- Covers the open left side of a robot's elbow housing, where the cable harness makes its turn.
- Datum: elbow axis and the housing's left face. Angles run from rearward (0°) to upward (90°).
- Housing outline at that face: a circle of 50 mm radius on the axis and one of 37 mm radius, 62 mm away at 18°, joined by tangents.
- Threads in the face: M3 at 44 mm radius at 100°, 190° and 280°, and one at 94 mm radius at 18°, all 8 mm deep.
- Harness: 15 mm thick. It comes out along the axis, stands up to 34 mm off the face, and returns into the housing at the smaller circle's centre. At 48 mm from the axis it still stands 26 mm off the face, and over that centre 17 mm. It moves as the joint turns and must not rub on edges.
- Harness bracket, screwed to the face: 22 mm wide, 6 mm high with its screw heads, and reaching 34 mm from the smaller circle's centre, toward −35°.
- Knocks from students; indoor use.
- One per arm, 120 a year.

The harness needs depth over the axis and much less over the small circle. So the cap follows the housing's outline for 32 mm, and only the round part goes on, as a cone from 50 to 33 mm radius, to 61 mm in all. Inside, 58.5 mm of depth leaves about 25 mm beyond the harness.

The tight spot is beside the cone. Over the small circle the inside is only 29.5 mm deep, and where this flat roof meets the cone, the harness passes about 3 mm from an inner edge. A moving harness can rub there, and a sharp edge would chafe it, so this edge is rounded to 3 mm radius. The wall behind the rounding is still at least 2.5 mm thick.

A shell this deep with screw tubes inside would be slow to mill and too few to mould. Printed in PA12 powder it needs no tool, and 2.5 mm of wall stands knocks. It leaves 0.5 mm to the harness bracket, so the wall can't grow inward there.

The screws go down tubes of 9.4 mm outside diameter and clamp only 6 mm above the face. That allows ordinary M3 × 12 screws, where heads at the cap's outer surface would need about 40 to 50 mm. The tubes stand near the rim, away from the harness, and are round, so a moving cable finds no edge on them.

CAD program (FreeCAD, mm):

```python
"""Elbow cap. x runs along the elbow's axis, y rearward and z up; the housing's left face is at x = -46, and the cap stands off it toward -x."""

import math
import FreeCAD as App
import Part
from FreeCAD import Vector

SHELL = 2.5
CLEAR = {2: 2.4, 2.5: 2.9, 3: 3.4, 4: 4.5, 5: 5.5}


class ELBOW:
    r = 50
    lobe_r = 37
    lobe = 62
    tilt = 18
    tip_r = 33
    screw_r = 44


DRUM_LEFT = -46
CAP_KNEE = -78
CAP_TIP = -107
CAP_ANGLES = (100, 190, 280)
CAP_GRIP = 6
CAP_EDGE = 3  # radius inside, where the cone meets the flat roof and the harness moves past
LEFT = Vector(-1, 0, 0)


def polar(r, angle, centre=(0, 0)):
    return centre[0] + r * math.cos(math.radians(angle)), centre[1] + r * math.sin(math.radians(angle))


def two_circles(first, second, x):
    """The outline round two circles (y, z, radius), as a face at x."""
    way = math.degrees(math.atan2(second[1] - first[1], second[0] - first[0]))
    turn = math.degrees(math.acos((first[2] - second[2]) / math.hypot(second[0] - first[0], second[1] - first[1])))
    a, b = [[Vector(x, *polar(c[2], way + t, c)) for t in (turn, far, -turn)] for c, far in ((first, 180), (second, 0))]
    return Part.Face(Part.Wire([
        Part.Arc(a[0], a[1], a[2]).toShape(),
        Part.LineSegment(a[2], b[2]).toShape(),
        Part.Arc(b[2], b[1], b[0]).toShape(),
        Part.LineSegment(b[0], a[0]).toShape(),
    ]))


def drum(size, inset=0, x=0):
    """Side outline of a drum and its lobe, round the joint's axis."""
    return two_circles((0, 0, size.r - inset), (*polar(size.lobe, size.tilt), size.lobe_r - inset), x)


def cap_points(size):
    return [polar(size.screw_r, a) for a in CAP_ANGLES] + [polar(size.lobe + size.lobe_r - 5, size.tilt)]


def cap_body(size):
    base = drum(size, 0, DRUM_LEFT).extrude(LEFT * (DRUM_LEFT - CAP_KNEE))
    cone = Part.makeCone(size.r, size.tip_r, CAP_KNEE - CAP_TIP, Vector(CAP_KNEE, 0, 0), LEFT)
    return base.fuse(cone).removeSplitter()


def cap_room(size):
    """The cap's inside: the drum's outline, cut off by a turned shape that has the flat roof, the rounded edge and the cone."""
    knee, tip, wide = CAP_KNEE + SHELL, CAP_TIP + SHELL, 2 * size.lobe
    corner = Vector(knee, size.r - SHELL, 0)
    cone_end = Vector(tip, size.tip_r - SHELL * 0.6, 0)

    # rounded edge between the flat roof and the cone
    roof = Vector(0, 1, 0)
    slope = (cone_end - corner).normalize()
    half = roof.getAngle(slope) / 2
    reach = CAP_EDGE / math.tan(half)
    start = corner + roof * reach
    middle = corner + (roof + slope).normalize() * (CAP_EDGE / math.sin(half) - CAP_EDGE)
    end = corner + slope * reach

    lines = Part.makePolygon([end, cone_end, Vector(tip, 0, 0), Vector(0, 0, 0), Vector(0, wide, 0), Vector(knee, wide, 0), start])
    side = Part.Face(Part.Wire([Part.Arc(start, middle, end).toShape()] + lines.Edges))
    turned = side.revolve(Vector(0, 0, 0), Vector(1, 0, 0), 360)
    return turned.common(drum(size, SHELL, DRUM_LEFT).extrude(LEFT * (DRUM_LEFT - CAP_TIP)))


def cylinders(points, r, x, length):
    """Cylinders that run from x toward -x, one at each point (y, z)."""
    return [Part.makeCylinder(r, length, Vector(x, *p), LEFT) for p in points]


size = ELBOW
points = cap_points(size)

room = cap_room(size)
for tube in cylinders(points, 4.7, DRUM_LEFT, DRUM_LEFT - CAP_TIP):  # screw tubes
    room = room.cut(tube)

part = cap_body(size).cut(room)
for hole in cylinders(points, CLEAR[3] / 2, DRUM_LEFT, DRUM_LEFT - CAP_TIP):
    part = part.cut(hole)
for hole in cylinders(points, 6.4 / 2, DRUM_LEFT - CAP_GRIP, DRUM_LEFT - CAP_GRIP - CAP_TIP):
    part = part.cut(hole)

result = part.removeSplitter()
Part.show(result)
```
